Behind the paper in our thermal printer stands a rigid metal bar, and it needs a facing for the print head to press against.

The bar's flat front is 227 mm long, centred on the paper, and runs from 3.7 mm below the print line to 4.2 mm above it. The head is 10 mm wide. Its flat land reaches from 1.8 mm below to 2 mm above the print line, and it presses with about 2 N while its centre slides from 103.5 mm left to 104 mm right of the paper's middle. A column of 24 heated dots, 3.4 mm high, has to touch evenly through paper 0.05 to 0.12 mm thick, although neither bar nor head can swivel to suit the other. One per printer, 50,000 a year.

Since nothing swivels, the facing itself must give. I use soft NBR rubber, 30 to 35 Shore A, 1.5 mm thick. The head's pressure is only 2 N / (10 × 3.8 mm) = 0.05 MPa, and a hard rubber would hardly yield to a head that stands slightly askew. Rubber this soft has a modulus of about 1.2 MPa, but glued down and only 1.5 mm thick it can hardly bulge under the land, and acts some 2.7 times as stiff. I expect it to sink in by only 0.05 / (1.2 × 2.7) × 1.5 = 0.02 mm or so, to be tested. A tilt of about 0.04 mm over the land's height would already take all the pressure off one edge, so for even dots the head must stand well within that. Whether it does is to be tested too, with the most tilted head that the parts allow.

The head's outer edge gets to 104 + 5 = 109 mm from the middle. A length of 220.6 mm reaches 110.3 mm, so the head never drops off an end. The height of 7 mm covers the land with at least 1.5 mm beyond it and stays on the flat of the bar.

The outline is a plain rectangle with 0.5 mm corners, cut from sheet with a steel-rule die and glued on.

The model, in CadQuery:

```python
"""Platen strip."""

import cadquery as cq

PAPER = 220.6
PLATEN_RUBBER = 1.5

result = (
    cq.Workplane("XY")
    .rect(PAPER, 7)
    .extrude(PLATEN_RUBBER)
    .edges("|Z")
    .fillet(0.5)
)
```
